Each front arm of a folding quadcopter is a channel open below; close it and give the craft its front leg. Measure x outward from the hinge and z up from the arm's underside, 29.5 mm above the floor. The channel starts at x 9.0, 5.5 wide at z 4.2; from x 15.5 to 26.5 its mouth drops to z 0 and widens to 6.4. It ends in round recesses, 16.8 across at x 75 (deck at z 5.2) and 17.8 at x 78.1 (1.2 deep). The arm takes 1.4 screws at x 11.5, 29.5 and 60.5, on faces 2.5 above its mouth. Three M1.6 motor screws lie 6 mm round x 75, one outermost, heads seated at z 4. A bumper with a 2 mm neck pushes in at x 73. A landing puts 3.7 N on one leg, from any side. Need: 400,000 a year.

Lid and leg are one ABS moulding, so no joint between them has to carry the landing. The lid is 1.2 mm thick, follows the kinked mouth and lies flush between the arm's walls with 0.1 mm of play a side.

The leg stands at x 81.1, under the outermost motor screw, which must therefore be driven before the cover goes on. The other two motor screws pass through bosses that reach the deck, and clamp the cover there. A rim and ribs tie the leg to them.

The leg tapers from 6.4 x 4.6 mm to 3.5 x 3 mm. A sideways 3.7 N bends its root with 109 N mm, about 6 MPa. Its thick upper end is cored 11 mm deep from inside, which limits sink and leaves the outside smooth.

Sunk wells take the three small screws' heads.

CAD program (CadQuery, mm):

```python
"""Front arm cover."""

import math
import cadquery as cq

THIN = 1.1                      # the arm's walls
DRAFT = 1
PIN_DRAFT = 0.6                 # bosses, ribs and screw wells
SMALL_SCREW = dict(pilot=1.1, boss=3.1, hole=1.6, sink=2.9, tube=4.8, deep=3.9)     # 1.4 mm thread-forming screw
ARM_LENGTH = 75
FRONT_MOTOR = (92, -65, 29.5)   # z: the arm's underside
ARM_HALF, ARM_BEVEL, COVER = 4.3, 0.9, 1.2
NECK_HALF = 4.7
NECK_CHANNEL = 2.8
COVER_PLAY = 0.1
NECK_LOW = 4.2
NECK_TOP = 11.7
COVER_START, NECK_END, KNEE = 9.1, 15.5, 26.5
ARM_ROWS = [(2.5, NECK_LOW, 10.5, NECK_HALF), (4.4, NECK_LOW, 10.6, NECK_HALF), (6.2, NECK_LOW, NECK_TOP, NECK_HALF), (10.6, NECK_LOW, NECK_TOP, NECK_HALF),
            (13.8, NECK_LOW, 14.1, 4.5), (NECK_END, NECK_LOW, 14, 4.4), (KNEE, 0, 12.7, ARM_HALF), (69, 0, 7.2, ARM_HALF)]
COVER_SCREWS = [(11.5, NECK_LOW), (29.5, 0), (60.5, 0)]
COVER_SINK = 1.5
COVER_BOSS = 2.5
PAD_D, PAD_TOP, PAD_DECK = 19, 7.8, (5.2, 6.4)
LOBE_D = 20
LOBE_OUT = 3.1
LEG_AT, LEG_TOP, LEG_TIP = 6.1, (6.4, 4.6), (3.5, 3)
FOOT_AT = -2
MOTOR_PCD = 12
MOTOR_HOLES = (0, 120, 240)
MOTOR_SEAT, MOTOR_WELL = 4, 3.5     # the two screws beside the foot also clamp the cover


def tan(degrees):
    return math.tan(math.radians(degrees))


def polar(radius, degrees):
    return radius * math.cos(math.radians(degrees)), radius * math.sin(math.radians(degrees))


def pin(at, z0, z1, d, draft=0.0):
    """A round boss or core pin, d across at z0; it narrows toward z1 by the draft."""
    base, way = cq.Vector(*at, z0), cq.Vector(0, 0, math.copysign(1, z1 - z0))
    high = abs(z1 - z0)
    if draft:
        return cq.Solid.makeCone(d / 2, d / 2 - high * tan(draft), high, base, way)
    return cq.Solid.makeCylinder(d / 2, high, base, way)


def oblong(x0, x1, y0, y1, r=0.0):
    return x0, x1, y0, y1, r


def centred(x, y, wide, long, r=0.0):
    return oblong(x - wide / 2, x + wide / 2, y - long / 2, y + long / 2, r)


def outline(shape, z=0.0, inset=0.0):
    """A closed wire round an oblong at height z, moved inward by inset."""
    x0, x1, y0, y1, r = shape
    x0, x1, y0, y1 = x0 + inset, x1 - inset, y0 + inset, y1 - inset
    if not r:
        return cq.Wire.makePolygon([cq.Vector(x, y, z) for x, y in [(x0, y0), (x1, y0), (x1, y1), (x0, y1)]], close=True)
    r -= inset
    return (
        cq.Workplane("XY", origin=(0, 0, z))
        .moveTo(x0 + r, y0)
        .lineTo(x1 - r, y0).tangentArcPoint((r, r))
        .lineTo(x1, y1 - r).tangentArcPoint((-r, r))
        .lineTo(x0 + r, y1).tangentArcPoint((-r, -r))
        .lineTo(x0, y0 + r).tangentArcPoint((r, -r))
        .close()
        .val()
    )


def stack(*levels):
    """A ruled solid through outlines, each given as (oblong, height, inset)."""
    return cq.Solid.makeLoft([outline(*level) for level in levels], True)


def prism(shape, z0, z1, draft):
    """An oblong at z0, drawn out to z1; it narrows by the draft."""
    return stack((shape, z0, 0), (shape, z1, abs(z1 - z0) * tan(draft)))


SIDES = (-1, 1)


def arm_beam(wall):
    """The wire channel in the beam from ring to pad, bevelled along its top; it is narrower in the neck."""
    rows = [(COVER_START - 1, *ARM_ROWS[3][1:]), *ARM_ROWS[3:-1], (63, 0, 7.9, ARM_HALF), (66.5, 0, 6.3, ARM_HALF), (69, 0, 6.3, ARM_HALF)]
    levels = []
    for along, _, top, wide in rows:
        half = lambda z: (NECK_CHANNEL + THIN if along <= NECK_END else wide) - wall - z * tan(DRAFT)
        low, top, bevel = -1, top - wall * 1.05, ARM_BEVEL - wall / 2
        right = [(half(low), low), (half(top - bevel), top - bevel), (half(top - bevel) - bevel, top)]
        corners = right + [(-y, z) for y, z in reversed(right)]
        levels.append(cq.Wire.makePolygon([cq.Vector(along, y, z) for y, z in corners], close=True))
    return cq.Solid.makeLoft(levels, True)


PAD = (ARM_LENGTH, 0)
MOTOR_SCREWS = [cq.Location(cq.Vector(ARM_LENGTH + x, y, 0), cq.Vector(0, 0, 1), angle)
                for angle in MOTOR_HOLES for x, y in [polar(MOTOR_PCD / 2, angle)]]


def cover_layer(thick, start=COVER_START, wide=15):
    """All that lies under the arm's kinked underside, raised by thick."""
    lap = thick * 0.2
    return (
        cq.Workplane("XZ")
        .polyline([(start, -40), (ARM_LENGTH + 30, -40), (ARM_LENGTH + 30, thick), (KNEE + lap, thick),
                   (NECK_END + lap, NECK_LOW + thick), (start, NECK_LOW + thick)])
        .close()
        .extrude(wide, both=True)
    )


def leg(size, r):
    return centred(ARM_LENGTH + LEG_AT, 0, *size, r)


# the channel, the room under the motor, and the recess in the lobe
wall = THIN + COVER_PLAY
cover = (
    cq.Workplane(obj=arm_beam(wall))
    .union(pin(PAD, 0, PAD_DECK[0], PAD_D - 2 * wall, DRAFT))
    .union(pin((ARM_LENGTH + LOBE_OUT, 0), 0, COVER, LOBE_D - 2 * wall, DRAFT))
    .intersect(cover_layer(COVER))
    .cut(cover_layer(0, 0))
)
for along, low in COVER_SCREWS:
    cover = cover.union(pin((along, 0), low + COVER_BOSS, low + 0.5, SMALL_SCREW["tube"], -DRAFT))

# a rim and ribs that reach the deck tie the leg to the motor's screws
standing = (
    cq.Workplane("XY", origin=(ARM_LENGTH + 4, 0, 0.4))
    .pushPoints([(0, side * 6.6) for side in SIDES])
    .box(12, 8, PAD_TOP - 0.4, centered=(True, True, False))
    .cut(pin(PAD, 0, PAD_TOP + 1, PAD_D - 4 * THIN - 0.5, -PIN_DRAFT))
)
ribs = [centred(ARM_LENGTH + 3.1, 0, 1.3, PAD_D), *(centred(ARM_LENGTH + 3, side * 2.6, 12, 1.2) for side in SIDES)]
for rib in ribs:
    standing = standing.union(prism(rib, PAD_DECK[0] + 0.1, 0.5, -PIN_DRAFT))
r = MOTOR_WELL / 2 + 1
for screw in MOTOR_SCREWS[1:]:
    standing = standing.union(prism(oblong(-r, 6, -r, r, r - 0.05), PAD_DECK[0] + 0.1, 0.5, -PIN_DRAFT).moved(screw))
cover = cover.union(standing.intersect(pin(PAD, 0, PAD_DECK[0], PAD_D - 2 * wall - 0.1, DRAFT)))

# the leg
cover = (
    cover
    .union(stack((leg(LEG_TOP, 1.2), 0, 0), (leg(LEG_TIP, 1), 0.4 - FRONT_MOTOR[2], 0), (leg(LEG_TIP, 1), -FRONT_MOTOR[2], 0.4)))
    .edges(cq.selectors.BoxSelector((ARM_LENGTH + LEG_AT - 4, -4, -0.1), (ARM_LENGTH + LEG_AT + 4, 4, 0.1), boundingbox=True))
    .fillet(0.8)
    .cut(stack((leg((3.6, 2), 0.5), COVER + 0.01, 0), (leg((2.6, 1.4), 0.5), -11, 0)))      # cored
)

# the wells for the cover screws' heads, and their clearance holes
for along, low in COVER_SCREWS:
    seat = low + COVER_SINK
    cover = (
        cover
        .cut(pin((along, 0), seat, low - 1, SMALL_SCREW["sink"], -PIN_DRAFT))
        .cut(pin((along, 0), seat, low + 4, SMALL_SCREW["hole"]))
    )

# the wells for the motor screws' heads, open to the cover's rim
r = MOTOR_WELL / 2
for screw in MOTOR_SCREWS[1:]:
    cover = (
        cover
        .cut(prism(oblong(-r, 5, -r, r, r - 0.05), MOTOR_SEAT, -1, -PIN_DRAFT).moved(screw))
        .cut(pin((0, 0), 0, PAD_TOP, 1.8).moved(screw))
    )

cover = cover.cut(pin((ARM_LENGTH + FOOT_AT, 0), -1, 2, 2)).cut(pin((ARM_LENGTH - 6.8, 0), -1, 2, 1.8))

result = cover
```
